People who handle a model-sized helicopter on the ground need something smooth on top of each rotor head by which to steady the rotor or turn it by hand, and with two heads per aircraft that makes 40 a year. It sits on the mast's axis on a flat land 22 x 8 mm with an M3 thread in its centre, while control links move past about 30 mm from the axis. It spins at 1,400 rpm in flight and should stand a 50 N push at its edge.

A round disc on a short stem suits a hand and stays in balance at speed. The disc is 43 mm across, which leaves about 9 mm to the moving links, and about 2 mm thick, with its rim edges broken. The 10 mm stem lifts it so that fingers get under the rim, and widens in a cone where it meets the disc.

One M3 screw on the axis holds it. Its head sinks into a 6 mm pocket 3.2 mm deep, so nothing stands proud. A 50 N push at the rim tips the button with 1.1 N m. With about 3 kN in the screw and 4 mm from the axis to the land's edge, it takes some 12 N m to lift it. Pushed along the rim, as when turning the rotor, the same 50 N twists the button on its land with 1.1 N m. The stem's foot grips at a mean radius of 3.5 mm, so at a friction of 0.15 it holds 1.6 N m. With half that tension it would hold only 0.8 N m, slip, and perhaps undo the screw. The screw is therefore of class 12.9, tightened with 1.8 N m and secured with medium threadlocker. I turn it from 7075 bar in two chuckings and polish it.

The part in FreeCAD (millimetres):

```python
"""Head button. z runs up the mast's axis from the middle of the rotor hub, 13 mm below the land that the button sits on."""

import FreeCAD as App
import Part
from FreeCAD import Vector

CLEAR = {3: 3.4, 4: 4.5}
HUB_TOP = 13
BUTTON_D, BUTTON_TOP, BUTTON_SEAT = 43, 22, 18.8


def turned(profile):
    """Revolves a profile of (radius, place along the axis)."""
    points = [Vector(r, 0, z) for r, z in profile]
    face = Part.Face(Part.makePolygon(points + points[:1]))
    return face.revolve(Vector(0, 0, 0), Vector(0, 0, 1), 360)


BUTTON_OUTSIDE = [(5, HUB_TOP), (5, BUTTON_TOP - 4.5), (7, BUTTON_TOP - 2.5), (BUTTON_D / 2 - 0.5, BUTTON_TOP - 2), (BUTTON_D / 2, BUTTON_TOP - 1.5), (BUTTON_D / 2, BUTTON_TOP - 0.5), (BUTTON_D / 2 - 0.5, BUTTON_TOP)]

button = turned(BUTTON_OUTSIDE + [(3, BUTTON_TOP), (3, BUTTON_SEAT), (CLEAR[3] / 2, BUTTON_SEAT), (CLEAR[3] / 2, HUB_TOP)])

result = button
Part.show(result)
```
